Behind the radiator of an enclosed generator set, the fan blows 7.5 m³/s into a chamber where the air turns up through the roof, and this wall closes the chamber's end so that the noise is not aimed at people beside the set. It fills a gap 1,300 mm wide and 1,920 mm high between the two side walls, which wrap round the canopy's corners; measured from its left edge, its foot and the outer face inward, M8 bolts join it to them 20 mm in at 90, 670, 1,250 and 1,830 mm, M6 bolts join it to the roof 20 mm in at 60, 650 and 1,240 mm across, and nothing supports its foot. Inside it carries a sound lining of 1,200 × 1,820 × 60 mm, outside it meets driving rain and wind of 0.8 kPa, and one a set makes 200 a year.

This wall has to be closed, rain-tight and stiff enough to carry its lining, and it hangs from its neighbours. I make it a plain tray of 1.5 mm DC01, cut by laser and folded on the brake, since 200 a year would not pay for a pressing tool. There is no opening in it: the air leaves by the roof, and a hole would let fan noise out toward people beside the set.

All four edges turn in by 37 mm. The side and top flanges take the bolts, whose line 20 mm in leaves room for the nuts. The bottom flange has no holes; it stiffens the edge that nothing supports. The corners are welded shut before powder coating.

Wind pushes with 0.0008 × 1,300 × 1,920 = 2.0 kN. Even without the roof's bolts that is only 250 N for each of the eight M8 bolts in the sides. They are reached from inside, so no heads show and the wall can be exchanged.

The part in FreeCAD (millimetres):

```python
"""End wall."""

import math
import FreeCAD as App
import Part
from FreeCAD import Vector

CLEAR = {4: 4.5, 5: 5.5, 6: 6.6, 8: 9, 10: 11, 12: 13.5, 16: 17.5}
WIDTH = 1500
WALL_H = 1920
SKIN, SKIN_BEND = 1.5, 2.5  # sheet and inner bend radius
FLANGE, CORNER = 37, 100
BOLT_IN = 20
SEAM_Z = (90, 670, 1250, 1830)
END_W = WIDTH - 2 * CORNER
END_BOLTS = (-590, 0, 590)
RIGHT, FAR, UP = Vector(1, 0, 0), Vector(0, 1, 0), Vector(0, 0, 1)


def fold(axis, across, width, start, end):
    """Sheet folded about an axis. Two folds that share a face make a tray with open corners."""

    def at(u, v):
        return axis * start + across * u + FAR * v

    def line(a, b):
        return Part.makeLine(at(*a), at(*b))

    def bend(a, b, u, radius, side):
        reach = radius * math.sqrt(0.5)
        return Part.Arc(at(*a), at(u + side * reach, BEND - reach), at(*b)).toShape()

    w = width
    section = Part.Wire([
        line((0, FLANGE), (0, BEND)),
        bend((0, BEND), (BEND, 0), BEND, BEND, -1),
        line((BEND, 0), (w - BEND, 0)),
        bend((w - BEND, 0), (w, BEND), w - BEND, BEND, 1),
        line((w, BEND), (w, FLANGE)),
        line((w, FLANGE), (w - SKIN, FLANGE)),
        line((w - SKIN, FLANGE), (w - SKIN, BEND)),
        bend((w - SKIN, BEND), (w - BEND, SKIN), w - BEND, SKIN_BEND, 1),
        line((w - BEND, SKIN), (BEND, SKIN)),
        bend((BEND, SKIN), (SKIN, BEND), BEND, SKIN_BEND, -1),
        line((SKIN, BEND), (SKIN, FLANGE)),
        line((SKIN, FLANGE), (0, FLANGE)),
    ])
    return Part.Face(section).extrude(axis * (end - start))


BEND = SKIN_BEND + SKIN  # outer radius: flanges stop this far short of a corner


def wall_tray(width, height):  # the corners are welded shut and ground before coating
    sides = fold(UP, RIGHT, width, BEND, height - BEND)
    ends = fold(RIGHT, UP, height, BEND, width - BEND)
    return sides.fuse(ends).removeSplitter()


def seam_holes(x, heights):
    return [Part.makeCylinder(CLEAR[8] / 2, 4 * SKIN, Vector(x - 2 * SKIN, BOLT_IN, z), RIGHT) for z in heights]


def eave_holes(places, z=WALL_H):
    return [Part.makeCylinder(CLEAR[6] / 2, 4 * SKIN, Vector(x, BOLT_IN, z - 2 * SKIN), UP) for x in places]


wall = wall_tray(END_W, WALL_H)
holes = eave_holes([END_W / 2 + y for y in END_BOLTS])
for x in (0, END_W):
    holes += seam_holes(x, SEAM_Z)
wall = wall.cut(holes)

result = wall
Part.show(result)
```
